Please design the housing that closes the electrical side of a robot's base. Measure depth from the base's flat rear face, width from its middle and height from the floor.

- The face is 150 wide and reaches 187 high. It has M4 threads at ±66, height 87, and ±40, height 174.
- A metal panel carries the plugs: 80 × 80, centred at height 74, its outer face 69 deep. Sockets, air unions and their screws take up ±31 of width and heights 38 to 110, and must stay reachable from behind.
- The panel's feet reach ±58.
- Above it sit batteries, up to height 167 and 21 deep, and a circuit board up to height 156, whose leads loop out to 37.

It must keep a 1 mm wire out and come off with a hex key from behind. Dry workshop; 1,000 a year.

One ABS moulding, 144 wide, spans heights 15.5 to 183 on the rear face. Walls are 2.5 mm, and the sides have 1.5° of draft so that it leaves the mould rearward.

The depth follows from the panel: 69, plus 0.5 clearance, plus the wall, makes 72. A 68 × 76 window shows the sockets. The panel overlaps it by 6 at each side and by 2 above and below, so it closes the opening from inside. Above the panel only 37 of depth is needed, so the back slopes forward there.

The four M4 screws sit on 3 mm lugs at the bottom of channels. These run out through the sides and top, so they need no slides in the mould, and a key reaches straight in from behind. The side channels begin 59.5 from the middle, 1.5 clear of the panel's feet.

The model, in CadQuery:

```python
"""Connector box. x runs forward from the middle of the base, so its rear face lies at -99 and depth runs from there toward -x; y is width from the middle, z height from the floor."""

import math
import cadquery as cq


def sin(angle):
    return math.sin(math.radians(angle))


def cos(angle):
    return math.cos(math.radians(angle))


DRAFT = 1.5
COVER_WALL = 2.5
CLEAR = {2.5: 2.9, 3: 3.4, 4: 4.5, 5: 5.5, 6: 6.6, 8: 9}
REAR_FACE = -99
BOX_WIDTH, BOX_PROFILE = 144, [(REAR_FACE, 15.5), (-159, 17, 8), (-171, 29, 8), (-171, 134, 10), (-135, 171, 20), (REAR_FACE, 183)]
BOX_HOLES = [(66, 87), (-66, 87), (40, 174), (-40, 174)]
PANEL_FACE = -168
PANEL_MIDDLE = 74
PANEL_WINDOW = (68, 76)


def rear(x):
    """A workplane that looks along -X, with z upward."""
    return cq.Workplane(cq.Plane(origin=(x, 0, 0), xDir=(0, -1, 0), normal=(-1, 0, 0)))


def fingers(side, width, points, ways, length=30):
    """Round-nosed strips that run from each point in its direction."""
    for (u, v), way in zip(points, ways):
        centre = (u + length / 2 * cos(way), v + length / 2 * sin(way))
        side = side.pushPoints([centre]).slot2D(length + width, width, way)
    return side


def screw_channels(box, seat, points, ways, skin):
    """Moulded channels, open to the outside, down to a lug for an M4 screw."""
    walls = fingers(rear(seat), 8 + 2 * COVER_WALL, points, ways).extrude(80, taper=-0.6)
    channels = fingers(rear(seat - 3), 8, points, ways).extrude(80, taper=-0.6)
    holes = rear(seat).pushPoints(points).circle(CLEAR[4] / 2).extrude(3, taper=-1)
    return box.union(walls.intersect(skin)).cut(channels).cut(holes)


def box_body(inset=0):
    corners = BOX_PROFILE[1:-1]
    profile = [
        (REAR_FACE + 10, BOX_PROFILE[0][1] - 0.25),
        *[c[:2] for c in corners],
        (REAR_FACE + 10, BOX_PROFILE[-1][1] + 3.5),
    ]
    body = cq.Workplane("XZ", origin=(0, BOX_WIDTH, 0)).polyline(profile).close()
    if inset:
        body = body.offset2D(-inset)
    body = body.extrude(2 * BOX_WIDTH)
    for x, z, radius in corners:
        body = body.edges(cq.selectors.NearestToPointSelector((x, 0, z))).fillet(radius - inset)

    sides = rear(REAR_FACE + bool(inset)).rect(BOX_WIDTH - 2 * inset, 400).extrude(90, taper=DRAFT)
    return body.intersect(sides).faces("<Y or >Y").edges("not >X").fillet(5 - inset)


def make_connector_box():
    skin = box_body()
    box = skin.cut(box_body(COVER_WALL))
    box = screw_channels(box, REAR_FACE, BOX_HOLES, (0, 180, 90, 90), skin)
    window = (
        rear(PANEL_FACE + 5)
        .center(0, PANEL_MIDDLE)
        .placeSketch(cq.Sketch().rect(*PANEL_WINDOW).vertices().fillet(4))
        .extrude(15, taper=1)
    )
    return box.cut(window)


result = make_connector_box()
```
